A robot's jaw swings between two posts, one on the outside of each frame plate. Distances run outward from the plate's face.

- An M3 screw through the plate holds the post.
- A shoulder screw is the hinge pin: shoulder 4 mm in diameter and 6 mm long, then an M3 thread 5 mm long that goes into the post's free end.
- The jaw's inner face lies at 21.0 mm. Its bearing (4 × 9 × 4 mm) sits from 22.4 to 26.4 mm. The screw's head must leave it 0.1 mm of end play.
- During assembly the jaw's arms slide across the free ends of both posts, close to their faces.
- With the jaw servo stalled, the bearing pushes sideways with up to 95 N.

40 posts a year, for dry indoor use.

The end play fixes the length. The screw's head has to sit at 26.4 + 0.1 = 26.5 mm, and its shoulder is 6 mm long, so the post ends at 20.5 mm. That also leaves 0.5 mm to the jaw.

For the diameter I look at the root. The bearing's middle is 24.4 mm out, so the moment is 95 × 24.4 = 2,320 N mm. An 8 mm post with a 3 mm threaded hole has a section modulus of 49 mm³, which gives 47 MPa. 6061-T6 yields at well over 200 MPa.

Bright 8 mm bar needs no turning on its outside: it is only faced, drilled and tapped 7 mm deep from both ends. A 0.4 mm chamfer on the free end lets the jaw's arm slide past without catching.

The model, in OpenSCAD:

```openscad
/* Jaw post. */

$fn = 96;

LEAD_IN = 0.4;
FRAME_X = 24;
FRAME_T = 3.04;
FRAME_OUT = FRAME_X + FRAME_T;
HORN_FACE = 19.5;
PIN_SHORT = 1.5;
JAW_X = FRAME_OUT + HORN_FACE + PIN_SHORT;
JAW_POST_D = 8;
JAW_POST_GAP = 0.5;
THREAD_D = 3;
THREAD_DEPTH = 7;
PITCH = 0.5;
eps = 0.01;

// Blind threads, drilled three pitches deeper.
module tapped(d, depth) {
    translate([0, 0, -eps]) {
        cylinder(d = d, h = depth + eps);
        cylinder(d = d - PITCH, h = depth + 3 * PITCH + eps);
    }
}

JAW_POST_L = JAW_X - JAW_POST_GAP - FRAME_OUT;

module post() {
    r = JAW_POST_D / 2;
    difference() {
        rotate_extrude()
            polygon([
                [0, 0],
                [r, 0],
                [r, JAW_POST_L - LEAD_IN],
                [r - LEAD_IN, JAW_POST_L],
                [0, JAW_POST_L]
            ]);
        tapped(THREAD_D, THREAD_DEPTH);
        translate([0, 0, JAW_POST_L])
            mirror([0, 0, 1])
                tapped(THREAD_D, THREAD_DEPTH);
    }
}

post();
```
